This piece joins the right hip joint of a walking brace to the tube behind the pelvis, and the carer lifts the brace by it. Ten a year, each to one wearer's measure.

Datum: the hip axis at the joint's middle; y back, z up.

- Hip plate: an 8 mm tang, thickening to 14 mm between z 24 and 12.5. Two M5 bolts at (48, 4) and (60, 33.7). It brings 60 N m about the hip axis, and 74 N m across it, about y.
- Bridge tube: 35 mm, on an axis through (26, 84) that rises 27 degrees toward the back. The tube ends 59 mm along it. An M5 screw enters from each side at 72 mm, into the cable's plug, which sits in the tube's end and stands 3 mm out of it, also 35 mm across. Cable force: 1,460 N along the axis.
- Push rod: from (-18, 49), swinging 20 degrees either way about the hip, to a swivel 46 mm along the axis. Keep its way open.
- Belt plate: against the housing 18 mm inward at the hip bolts, and 30.5 mm inward at two M5 screws, (14, 187) and (12, 111).

Stay within 35 mm outward.

Every wearer needs a different housing, so a mould would be used once. I print it in PA12 powder, which also allows undercut hollows.

The 60 N m is the hard load. Over two bolts 32 mm apart it is 1,875 N each; on the 22 mm of nylon beside the plate at the lower bolt that is 1,875 / (5 × 22) = 17 MPa. The leg is therefore solid there, with 12 mm bosses that widen it to 36 mm round the bolts, and the tang is also bonded, with a 0.15 mm glue gap. The 74 N m tilts the tang sideways in its slot: over 45 mm of height and 17 mm of depth that is 6 × 74,000 / (17 × 45²) = 13 MPa at most, so the bolts stay the harder place.

Above it a barrel, 58 mm across, follows the tube's axis. Its 42 mm mouth leaves the push rod free. The tube sits in a socket with a wall of about 2.4 mm, held by four ribs. The two side ribs are 16 mm high, because the cross screws' heads seat there.

The post above is hollow with 1.5 mm walls, and a window through it makes the carrying loop. Two 14 mm stand-offs reach the belt plate and take melted-in M5 inserts.

The part in FreeCAD (millimetres):

```python
"""Right housing."""

import math

import FreeCAD as App
import Part
from FreeCAD import Vector

LEFT, RIGHT = 1, -1
SIDES = (LEFT, RIGHT)
CLEAR = {4: 4.5, 5: 5.5, 6: 6.6}  # clearance holes
BOND = 0.15
EYE_R = 12.5
EYE_W = 14
BAND_TILT = -22  # the line through the hip plate's two bolts leans back from upright
HIP_BOLTS = [(48 - h * math.sin(math.radians(BAND_TILT)), 4 + h * math.cos(math.radians(BAND_TILT))) for h in (0, 32)]
TANG_W = 8
TANG_TAPER = (EYE_R, 24)
RING, TILT, BORE_D = (26, 84), 27, 42  # mouth of the barrel, its rise toward the back, its bore
BARREL = [(-34, 29, 44, 46), (-5, 29, 46, 46), (25, 29, 44, 42), (52, 29, 37, 32), (78, 26, 28, 25), (104, 21, 21, 21)]  # along, half width, up, down
BARREL_ROOM = [(-4, 19, 19, 19), (12, 26, 42, 40), (32, 26.2, 40, 39), (52, 26, 33.5, 31), (68, 24.5, 28, 25), (82, 22.5, 23.5, 22.2)]
SOCKET_WALL, SOCKET_RIB = 2.5, 4  # the bridge's socket stands in that room on four ribs
POST_W, LEG_W = 28, 36
POST = [(-POST_W / 2, -32, 13), (POST_W / 2, -32, 13), (POST_W / 2, 10, 60), (8, 72, 8), (-8, 72, 8), (-POST_W / 2, 10, 60)]
POST_WALL, POST_ROOM = 1.5, [(-40, 112.5), (4, 102), (22, 108), (12, 140), (50, 146), (80, 150), (80, 175.6), (38, 211.6, 20), (-40, 154.8)]  # open to the barrel
FACE = [(-45, 112), (-31, 108), (4, 99), RING, (41, 62), (43, 35), (37, 5), (38, -20)]
CROWN = [(-40, 157), (38, 214, 22), (80, 178)]
WINDOW = [(-3, 123, 6), (-2, 160, 6), (35, 187, 8), (57, 170, 8), (55, 142, 6)]
LEG = [(-11, 38, 58, 11), (-4, 35, 64, 15), (10, 34, 69, 16.5), (40, 38, 78, 16.5), (64, 34, 80, 18), (88, 36, 78, 17)]  # z, front, back, half width
SIDE_WINDOW = (30, 24, 15)  # along the barrel, length, height
TANG_SLOT = [(20, -20), (55, -20), (55, -6.3), (73, 38.5, 7), (52, 47, 3), (20, 47)]  # for the hip plate
PLATE_BOLTS, BOSS_D, NUT_INSERT = [(14, 187), (12, 111)], 14, (6, 8)
SWIVEL = 46
PLUG_AT = 56
PLUG_FLANGE = 3
CROSS_AT = 72
CROSS_SEAT = 24
TUBE_D = 35
SHEET = 2
PLATE_X = -31.5

YZ = App.Rotation(Vector(0, 1, 0), Vector(0, 0, 1), Vector(1, 0, 0), "ZXY")
XZ = App.Rotation(Vector(1, 0, 0), 90)


def polar(r, angle, at=(0, 0)):
    return at[0] + r * math.cos(math.radians(angle)), at[1] + r * math.sin(math.radians(angle))


def runs(corners):
    """Straights (a, b) and bends (a, b, middle) round the corners (u, v, radius)."""
    n, out = len(corners), []
    points = [Vector(c[0], c[1], 0) for c in corners]
    for k, p in enumerate(points):
        r = corners[k][2] if len(corners[k]) > 2 else 0
        before, after = (p - points[k - 1]).normalize(), (points[(k + 1) % n] - p).normalize()
        angle = math.atan2(before.cross(after).z, before.dot(after))
        if not r or abs(angle) < 1e-6:
            out.append((p, p))
            continue
        reach = r * math.tan(abs(angle) / 2)
        middle = p + (after - before).normalize() * (r * (1 / math.cos(angle / 2) - 1))
        out.append((p - before * reach, p + after * reach, middle))
    chain = []
    for k, bend in enumerate(out):
        if len(bend) > 2:
            chain.append(bend)
        following = out[(k + 1) % n][0]
        if (following - bend[1]).Length > 1e-6:
            chain.append((bend[1], following))
    return chain


def outline(corners):
    """A face bounded by corners (u, v) or (u, v, radius)."""
    edges = [Part.LineSegment(*r).toShape() if len(r) == 2 else Part.Arc(r[0], r[2], r[1]).toShape() for r in runs(corners)]
    return Part.Face(Part.Wire(edges))


def curved(points, *corners):
    """A face bounded by a smooth curve, and closed by straight lines through the corners."""
    ring = [Vector(p[0], p[1], 0) for p in (points[-1], *corners, points[0])]
    curve = Part.BSplineCurve()
    curve.interpolate([Vector(p[0], p[1], 0) for p in points])
    return Part.Face(Part.Wire([curve.toShape(), *(Part.LineSegment(a, b).toShape() for a, b in zip(ring, ring[1:]))]))


def across(face, x0, x1):
    """A (y, z) outline, drawn out from x0 to x1."""
    face.Placement = App.Placement(Vector(x0, 0, 0), YZ)
    return face.extrude(Vector(x1 - x0, 0, 0))


def through(face, y0, y1):
    """An (x, z) outline, drawn out from y0 to y1."""
    face.Placement = App.Placement(Vector(0, y0, 0), XZ)
    return face.extrude(Vector(0, y1 - y0, 0))


def pin(d, at, x0, x1):
    """A cylinder along x."""
    cylinder = Part.makeCylinder(d / 2, abs(x1 - x0), Vector(min(x0, x1), *at), Vector(1, 0, 0))
    cylinder.rotate(Vector(0, *at), Vector(1, 0, 0), 36)  # the seam faces the slope of the crown
    return cylinder


def evenly(rows, count):
    """Rows at even steps, on curves that pass through the given ones without overshoot."""
    steps = [b[0] - a[0] for a, b in zip(rows, rows[1:])]
    rates = [[(v - u) / h for u, v in zip(a, b)] for a, b, h in zip(rows, rows[1:], steps)]
    slopes = [rates[0], *([2 * p * q / (p + q) if p * q > 0 else 0 for p, q in zip(a, b)] for a, b in zip(rates, rates[1:])), rates[-1]]
    out = []
    for i in range(count):
        s, k = i * sum(steps) / (count - 1), 0
        while k < len(steps) - 1 and s > steps[k]:
            s, k = s - steps[k], k + 1
        t, h = s / steps[k], steps[k]
        out.append([(1 + 2 * t) * (1 - t) ** 2 * a + t * (1 - t) ** 2 * h * p + t * t * (3 - 2 * t) * b + t * t * (t - 1) * h * q for a, b, p,
                    q in zip(rows[k], rows[k + 1], slopes[k], slopes[k + 1])])
    return out


def oval(u0, u1, v0, v1, full):
    """Points round a section; full: 2 is an ellipse, 4 nearly square."""
    points = []
    for k in range(16):
        c, h = polar(1, k * 22.5)
        r = (abs(c) ** full + abs(h) ** full) ** (-1 / full)
        points.append(((u0 + u1) / 2 + (u1 - u0) / 2 * c * r, (v0 + v1) / 2 + (v1 - v0) / 2 * h * r))
    return points


def loop(points):
    curve = Part.BSplineCurve()
    curve.interpolate(Points=points, PeriodicFlag=True, Parameters=[float(k) for k in range(len(points) + 1)])
    return Part.Wire([curve.toShape()])


def loft(wires):
    return Part.makeLoft(wires, True, False, False, 8)


def beside(path, gap):
    """The path that runs parallel to another, gap to its left."""
    points, out = [Vector(c[0], c[1], 0) for c in path], []
    for k, p in enumerate(points):
        before = (p - points[k - 1]).normalize() if k else (points[1] - p).normalize()
        after = (points[k + 1] - p).normalize() if k < len(points) - 1 else before
        both, size = before + after, gap / (1 + before.dot(after))
        out.append((p.x - both.y * size, p.y + both.x * size, path[k][2] and path[k][2] - math.copysign(1, before.cross(after).z) * gap))
    return out


BARREL_PLANE = App.Placement(Vector(0, *RING), App.Rotation(Vector(-1, 0, 0), Vector(0, *polar(1, TILT + 90)), Vector(0, *polar(1, TILT)), "ZXY"))


def in_barrel(along):
    return polar(along, TILT, RING)


def barrel_section(along, half, up, down):
    """A ring that is drawn out upward into the post and downward into the leg."""
    points = []
    for k in range(24):
        angle = k * 15
        keel = max(0.0, 1 - abs(angle % 180 - 90) / 75) ** 2
        points.append(BARREL_PLANE.multVec(Vector(*polar(half + ((up if angle < 180 else down) - half) * keel, angle), along)))
    return loop(points)


def barrel_bore(d, along, length):
    """A cylinder on the barrel's axis, with its seam on the underside."""
    cylinder = Part.makeCylinder(d / 2, length)
    cylinder.Placement = BARREL_PLANE * App.Placement(Vector(0, 0, along), App.Rotation(Vector(0, 0, 1), -90))
    return cylinder


def loop_opening(more):
    """It widens to both sides."""
    wires = []
    for k in range(-3, 4):
        wire = outline(grown(WINDOW, more + 0.7 * k * k)).OuterWire
        wire.Placement = App.Placement(Vector(5 * k, 0, 0), YZ)
        wires.append(wire)
    return loft(wires)


def make_left_housing():
    """A barrel for the push rod and the bridge tube, with a carrying loop above it and a leg for the hip plate below."""
    post = outline(POST)
    post.translate(Vector(0, 0, RING[1] + 15))
    post = post.extrude(Vector(0, 0, 130))
    post = post.cut(across(outline([*CROWN, (80, 240), (-40, 240)]), -30, 30))
    post = post.cut(loop_opening(0))

    room = outline(grown(POST, POST_WALL))
    room.translate(Vector(0, 0, RING[1]))
    room = room.extrude(Vector(0, 0, 130))
    room = room.common(across(outline(POST_ROOM), -30, 30))
    room = room.cut(loop_opening(POST_WALL))

    socket = Part.makeCylinder(TUBE_D / 2 + SOCKET_WALL, 40)
    socket = socket.fuse(Part.makeBox(SOCKET_RIB, 80, 40, Vector(-SOCKET_RIB / 2, -40, 0)))
    socket = socket.fuse(Part.makeBox(80, 4 * SOCKET_RIB, 40, Vector(-40, -2 * SOCKET_RIB, 0))).removeSplitter()
    socket.Placement = BARREL_PLANE * App.Placement(Vector(0, 0, PLUG_AT + PLUG_FLANGE), App.Rotation())
    hollow = loft([barrel_section(*row) for row in BARREL_ROOM]).cut(socket)

    housing = loft([barrel_section(*row) for row in evenly(BARREL, 9)])
    housing = housing.fuse(post)
    housing = housing.fuse(loft([loop([Vector(x, y, z) for x, y in oval(-half, half, y0, y1, 2.8)]) for z, y0, y1, half in evenly(LEG, 9)]))
    housing = housing.cut(across(curved(FACE, (38, -40), (-60, -40), (-60, 112)), -40, 40))
    for at in HIP_BOLTS:
        housing = housing.fuse(pin(12, at, -LEG_W / 2, LEG_W / 2))
    housing = housing.cut(hollow)
    housing = housing.cut(room)
    for at in PLATE_BOLTS:  # stand-offs for the belt plate
        housing = housing.fuse(pin(BOSS_D, at, PLATE_X + SHEET / 2, -9 if at[1] > 150 else -16))
        housing = housing.cut(pin(NUT_INSERT[0], at, PLATE_X, PLATE_X + SHEET / 2 + NUT_INSERT[1] + 3))
    housing = housing.cut(barrel_bore(BORE_D, -60, 80))
    housing = housing.cut(barrel_bore(TUBE_D + 2 * BOND, SWIVEL, 60))  # socket for the bridge; the cable's plug passes it
    middle = in_barrel(SIDE_WINDOW[0])
    ellipse = Part.Ellipse(Vector(*polar(SIDE_WINDOW[1] / 2, TILT, middle), 0), Vector(*polar(SIDE_WINDOW[2] / 2, TILT + 90, middle), 0), Vector(*middle, 0))
    housing = housing.cut(across(Part.Face(Part.Wire([ellipse.toShape()])), 10, 40))
    housing = housing.cut(pin(CLEAR[5], in_barrel(CROSS_AT), -40, 40))
    for k in SIDES:
        housing = housing.cut(pin(11, in_barrel(CROSS_AT), k * CROSS_SEAT, k * 40))
    housing = housing.cut(across(outline(TANG_SLOT), -EYE_W, EYE_W).common(through(tang_section(BOND), 0, 80)))
    for at in HIP_BOLTS:
        housing = housing.cut(pin(CLEAR[5], at, -30, 30))
    return housing


def grown(corners, grow):
    """An outline grown all round if it runs clockwise, else shrunk."""
    return beside([corners[-1], *corners, corners[0]], grow)[1:-1]


def both_sides(half):
    """A face from its corners on the side of +x."""
    return outline([*half, *((-x, *rest) for x, *rest in half[::-1])])


def tang_section(more=0):
    return both_sides([(x + more, z) for x, z in [(EYE_W / 2, -EYE_R), (EYE_W / 2, TANG_TAPER[0]), (TANG_W / 2, TANG_TAPER[1]), (TANG_W / 2, 60)]])


shape = make_left_housing()

result = shape.mirror(Vector(0, 0, 0), Vector(1, 0, 0))
Part.show(result)
```
